- Finger button for a slide switch in the end wall of an audio interface.
- Datum: the stem's axis at mid-travel, on the switch's front face; outward is positive, millimetres.
- Stem: 2x2, sticks out 2.5, travels 1.5 each way along the wall. The switch's own detent and stops do the rest.
- Wall: from 1.4 to 3.0 out, with a slot 8.5 long and 4.8 high centred on the datum. A seam splits the slot along its length, and the two case halves close over the fitted cap from above and below.
- A surrounding frame's face is at 4.5; the button must not stand beyond it.
- Next switch: 16 away along the wall, and it moves independently.
- No view into the case at any position.
- 150,000 a year.

Hiding the slot decides the cap's length. At either end of travel the flange must still reach past the slot's 4.25 mm half-length. At 12.4 mm long it does so by 0.45 mm, and two neighbours pushed towards each other keep 0.6 mm between them.

The button is 4.8 x 4.2 mm, so it travels without touching the slot's ends. It stops 0.25 mm below the frame's face. The flange is 1 mm thick and runs between switch and wall; chamfers on its long edges guide the closing case halves past it.

The stem enters a 2.2 mm square socket with four ribs, each crushed 0.1 mm, which holds the cap without glue and absorbs the stem's tolerance. A tapered mouth helps the operator find it. The part has no undercut, so it suits a plain two-part, multi-cavity mould in ABS.

The model, in OpenSCAD:

```openscad
// Side cap; z points outward, and z = 0 is the flange's face behind the wall, 1.25 mm out from the datum.

$fn = 96;

DRAFT = 1;
CRUSH = 0.1;
BUTTON = [4.8, 4.2];
BUTTON_R = 1.9;
BUTTON_FILLET = 0.6;
STEM = 2;
FLANGE = [12.4, 6.4, 1];
FLANGE_CHAMFER = 0.4;
SIDE_CAP_H = 3;
CAP_SKIN = 1.4;
LEAD_IN_H = 0.7;
LEAD_IN_TAPER = 30;

height = SIDE_CAP_H;
eps = 0.01;

// one drafted corner of the button, rounded at the top
module button_corner() {
    steps = 24;
    zc = height - BUTTON_FILLET;
    rc = BUTTON_R - zc * tan(DRAFT) - BUTTON_FILLET / cos(DRAFT);
    rotate_extrude()
        polygon(concat(
            [[0, -eps], [BUTTON_R, -eps], [BUTTON_R, 0]],
            [for (i = [0 : steps])
                let (a = DRAFT + (90 - DRAFT) * i / steps)
                [rc + BUTTON_FILLET * cos(a), zc + BUTTON_FILLET * sin(a)]],
            [[0, height]]
        ));
}

module button() {
    hull()
        for (x = [-1, 1], y = [-1, 1])
            translate([x * (BUTTON[0] / 2 - BUTTON_R), y * (BUTTON[1] / 2 - BUTTON_R), 0])
                button_corner();
}

module flange() {
    y = FLANGE[1] / 2;
    c = FLANGE_CHAMFER;  // leads the closing shells past
    rotate([90, 0, 90])
        linear_extrude(FLANGE[0], center = true)
            polygon([
                [-y, -FLANGE[2]], [y, -FLANGE[2]],
                [y, -c], [y - c, 0],
                [c - y, 0], [-y, -c]
            ]);
}

// the stem's socket, with four crush ribs and a lead-in
module socket() {
    difference() {
        square(STEM + 0.2, center = true);
        for (a = [0 : 90 : 270])
            rotate(a)
                translate([STEM / 2 - CRUSH, 0])
                    polygon([[0, 0], [0.3, -0.4], [0.3, 0.4]]);
    }
}

module hollow() {
    translate([0, 0, -FLANGE[2] - eps])
        linear_extrude(height - CAP_SKIN + FLANGE[2] + eps)
            socket();
}

module lead_in() {
    bottom = STEM + 0.5 + 2 * eps * tan(LEAD_IN_TAPER);
    top = STEM + 0.5 - 2 * LEAD_IN_H * tan(LEAD_IN_TAPER);
    translate([0, 0, -FLANGE[2] - eps])
        linear_extrude(LEAD_IN_H + eps, scale = top / bottom)
            square(bottom, center = true);
}

module cap() {
    difference() {
        union() {
            button();
            flange();
        }
        hollow();
        lead_in();
    }
}

cap();
```
